In a pump's air valve, a carriage shuttles in a 20 mm bore and takes a flat slide block with it. Datum: middle of the bore; z along it.

Travel is ±3.5 mm, between flat stops that cross the axis at z = ±35.3 and spread apart by 3° each toward the rear. The bore is whole only from |z| = 17 to 31; between these ends it opens into a chest full of supply air. Two U-cups, 14 × 20 × 4 mm, seal the carriage with their lips toward the middle, and the lips must stay in the whole bore.

The block is 12 mm wide and 24.5 mm long. It drops in from the front and must stay free to press itself rearward onto its plate.

Air is damp, 1.4 to 7 bar; one end at a time is vented, which gives up to 220 N, five cycles a second. The parts are greased at assembly. We build 8,000 a year.

Light weight and easy sliding suggest acetal. The carriage is moulded in one piece: two pistons joined by two rails.

The pistons are 19.7 mm, for 0.3 mm of play in the bore. Their U-cup grooves have a 14 mm root and are 4.5 mm wide, from z = 24.5 to 29, so the lips run between 21.5 and 28.5 mm and never meet the chest's edge. The grooves are moulded with stock and then turned, because a parting line under a lip would leak.

The rails are 2.1 mm wide and 10.6 mm deep. At 220 N they carry about 5 MPa. They leave 12.4 mm for the block, and cross-bars 24.7 mm apart push it with 0.2 mm of play; nothing holds it front to back.

A hollow boss on each end meets the stop. Its face is cut at 3°, so it lands flat, but only with the right side to the front. The carriage also goes in back to front, and then each boss lands on an edge 0.6 mm early, which leaves 2.9 mm of travel each way instead of 3.5. So the front of one cross-bar has a sunk dot, 1.5 mm wide and 0.3 mm deep, and the assembler looks for it through the chest before the block goes in.

The model, in FreeCAD:

```python
"""Carriage."""

import FreeCAD as App
import Part
from FreeCAD import Vector
from math import radians, tan

DRAFT = 0.6
BORE_D = 20
BORE_END = 35.3
WEDGE = 3
PORT_PITCH = 7
PORT_H = 3.5
BLOCK_W = 12
BLOCK_L = 2 * PORT_PITCH + 3 * PORT_H
CUP_ID, CUP_H, CUP_HEEL = 14, 4, 29
CUP_GROOVE, CARRIAGE_D, CARRIAGE_END = CUP_H + 0.5, BORE_D - 0.3, BORE_END - PORT_PITCH / 2

stock = 0

r, end, inner, seat = CARRIAGE_D / 2, CARRIAGE_END, CUP_HEEL - CUP_GROOVE, CUP_ID / 2 + stock

profile = [
    (0, inner - 3), (r, inner - 2.3), (r, inner + stock), (seat, inner + stock),
    (seat, CUP_HEEL - stock), (r, CUP_HEEL - stock), (r, CUP_HEEL + 1.5), (6, CUP_HEEL + 2),
    (5.6, end + 1), (4, end + 1), (3.8, inner + 0.5), (0, inner + 0.5),
]
wire = Part.makePolygon([Vector(x, 0, z) for x, z in profile + profile[:1]])
half = Part.Face(wire).revolve(Vector(0, 0, 0), Vector(0, 0, 1), 360)

# lies flat on the stop, which slopes outward to the rear (+y)
end_cut = Part.makeBox(2 * BORE_D, 2 * BORE_D, 5, Vector(-BORE_D, -BORE_D, 0))
end_cut = end_cut.rotated(Vector(0, 0, 0), Vector(1, 0, 0), WEDGE).translated(Vector(0, 0, end))
half = half.cut(end_cut)


def drafted_bar(x, z, width, length, depth=5.3):
    """Bar centred on (x, z), narrowing from y = 0 to both sides."""
    a, b = width / 2, length / 2
    d = depth * tan(radians(DRAFT))
    rear = Part.makeWedge(
        x - a, 0, z - b, z - b + d, x - a + d,
        x + a, depth, z + b, z + b - d, x + a - d,
    )
    return rear.fuse(rear.mirror(Vector(0, 0, 0), Vector(0, 1, 0)))


rails = [drafted_bar(s * (BLOCK_W + 2.5) / 2, 0, 2.1, 2 * inner - 2) for s in (-1, 1)]
bars = [drafted_bar(0, s * (BLOCK_L + 2.8) / 2, BLOCK_W + 2, 2.6) for s in (-1, 1)]

# a sunk dot on one cross-bar marks the front (-y)
front_dot = Part.makeCylinder(0.75, 0.3, Vector(0, -5.3, BLOCK_L / 2 + 1.4), Vector(0, 1, 0))

other_half = half.rotated(Vector(0, 0, 0), Vector(0, 1, 0), 180)
carriage = rails[0].multiFuse(rails[1:] + bars + [half, other_half]).removeSplitter()
carriage = carriage.cut(front_dot)

result = carriage
Part.show(result)
```
